A height dial on a mower's console needs a frame that holds it down and carries its scale. Heights are from the floor of a square sunk field, 116.8 mm wide with 14 mm corners; positions are from the dial's axis.

Four pads stand at 51.5 mm fore and aft and 30 mm to each side. Their tops are at 1.3 mm, with holes for 2.9 mm thread-forming screws. The dial's grip is 95 mm across. Its flange, 101 mm across with one tab out to 54.5 mm radius, lies from 2 to 4 mm, and foam pushes it up. The shut lid leaves room to 10 mm.

The pointer shows a 20 mm cut at 8.6 degrees right of straight ahead. It turns 342.9 degrees clockwise to 60 mm.

Rain and sun reach the part, and water mustn't stand in the field. The console falls toward the nose, so the field's front edge is less than 0.5 mm high; its other sides are closed. 30,000 a year.

Sun and rain point to ASA, moulded in one piece with its scale. The frame is 116 mm square, which leaves 0.4 mm to the field's sides, and its 95.4 mm hole clears the grip by 0.2 mm.

Only the four pads carry it. The rim hangs 1.3 mm above the floor, so water runs out beneath, over the field's low front edge. A film of less than 0.5 mm can stay behind that edge. Inside, the frame is hollow, with its ceiling at 4.05 mm, just over the dial's flange. The foam presses the flange against it, which steadies the dial and adds some drag.

The screw bosses pass outside the dial's tab with about 0.3 mm to spare, and counterbores sink the screw heads. The top lies at 6.5 mm, clear of the lid. Nine ticks, 0.3 mm deep, mark every 5 mm of cut, 42.9 degrees apart.

CAD program (CadQuery, mm):

```python
"""Bezel. The dial's axis is z, x runs toward the mower's tail, and the floor of the field is at z = 224."""

import cadquery as cq


def both(points):
    """Each point on the left and on the right."""
    return [(x, side * y, *rest) for x, y, *rest in points for side in (-1, 1)]


CUT_LOW = 20
CUT_HIGH = 60
LEAD = 42
DIAL_FLOOR = 224
DIAL_Z = 226
DIAL_R = 47.5
BEZEL_HALF = 58
BEZEL_FOOT = DIAL_FLOOR + 1.3  # the bezel stands on four pads: its rim clears the rounded corner of its field, and rain runs out under it
BEZEL_SCREWS = both([(-51.5, 30), (51.5, 30)])
DIAL_SWEEP = (CUT_HIGH - CUT_LOW) / LEAD * 360
DIAL_STOP = (360 - DIAL_SWEEP) / 2  # width of the dial's tab and of its stop, degrees


def rod(d, z0, z1, points=((0, 0),), draft=0):
    """A round of diameter d at z0, at each point, that narrows toward z1 by the draft."""
    return (
        cq.Workplane("XY", origin=(0, 0, z0))
        .pushPoints(points)
        .circle(d / 2)
        .extrude(z1 - z0, taper=draft)
    )


def slab(size, z0, z1, r, draft):
    """A square block with this size and corner radius at z0, that narrows toward z1 by the draft."""
    outline = cq.Sketch().rect(size, size).vertices().fillet(r)
    return cq.Workplane("XY", origin=(0, 0, z0)).placeSketch(outline).extrude(z1 - z0, taper=draft)


top, half = DIAL_Z + 4.5, BEZEL_HALF
bezel = (
    slab(2 * half, BEZEL_FOOT, top, 14, 2)
    .cut(slab(2 * (half - 2.2), BEZEL_FOOT, DIAL_Z + 2.05, 11.8, 2))
    .union(rod(9.4, BEZEL_FOOT, top - 1, BEZEL_SCREWS, -1))
    .cut(rod(6.2, BEZEL_FOOT + 2.2, top, BEZEL_SCREWS, -1))
    .cut(rod(3.3, BEZEL_FOOT, top, BEZEL_SCREWS))
    .cut(rod(2 * DIAL_R + 0.4, BEZEL_FOOT, top))
)

# a tick for each 5 mm of height
ticks = (
    cq.Workplane("XY", origin=(0, 0, top - 0.3))
    .polarArray(DIAL_R + 5, 180 - DIAL_STOP, -DIAL_SWEEP, 9)
    .rect(4, 1.2)
    .extrude(0.3)
)

result = bezel.cut(ticks)
```
